Three belt drives in a robot arm each need a carrier that holds a small servo motor and lets it slide to tighten its belt, and one piece should serve all three, 900 a year. From the motor's axis, with x along the belt: the motor has a 60 mm square flange, a Ø50 pilot 3 mm high and four M5 clearance holes on a Ø70 circle at 45°, and the arm has M4 threads at (±11, ±37.5), in the tightest place within a pocket 86.5 mm wide across the belt. The tightened belt pulls with up to 140 N, at most 26 mm from the motor's flange; about 3 mm of travel is wanted, and in one place the fixing screws come from the motor's side, in the others from the shaft's.

Since the screws come from either side, the piece must work both ways up. A flat plate without counterbores does.

It is 60 x 85 mm in 5 mm S235, cut by laser, tapped and blackened. The 85 mm fits the 86.5 pocket. Five millimetres gives the M5 motor threads a full diameter of depth and takes the 3 mm pilot.

The pilot hole is Ø50.2, so the motor is centred, and its flange on the flat plate keeps the shaft square to the belt. Four slots, 4.5 mm wide with 3 mm of travel along x, let the plate slide. They lie outside the motor's flange: a Ø9 washer at 37.5 mm clears its edge by 3 mm, so the screws can be reached from the motor's side too.

Four M4 screws at about 3 kN and a friction of 0.15 hold 1.8 kN, against a belt pull of 140 N. The plate won't creep.

CAD program (CadQuery, mm):

```python
"""Motor plate. Carries a 60 flange motor, and slides to tighten its belt."""

import cadquery as cq

CLEAR = {3: 3.4, 4: 4.5, 5: 5.5, 6: 6.6, 8: 9, 10: 11, 12: 13, 16: 18}

# AC servo motor 60 flange
PILOT = (50, 3)  # diameter, height
CIRCLE = 70
SCREW = 5

MOTOR_PLATE, PLATE_SLOTS = (60, 85, 5), (22, 75)
TENSION = 3  # the slots' travel

plate = (
    cq.Workplane("XY")
    .box(*MOTOR_PLATE, centered=(True, True, False))
    .edges("|Z")
    .fillet(9)
    .faces(">Z")
    .workplane(origin=(0, 0, 0))
    .hole(PILOT[0] + 2 * 0.1)
    # slots
    .faces(">Z")
    .workplane(origin=(0, 0, 0))
    .rarray(*PLATE_SLOTS, 2, 2)
    .slot2D(TENSION + CLEAR[4], CLEAR[4])
    .cutThruAll()
    # motor screws
    .faces(">Z")
    .workplane(origin=(0, 0, 0))
    .polarArray(CIRCLE / 2, 45, 360, 4)
    .hole(SCREW)
)

result = plate
```
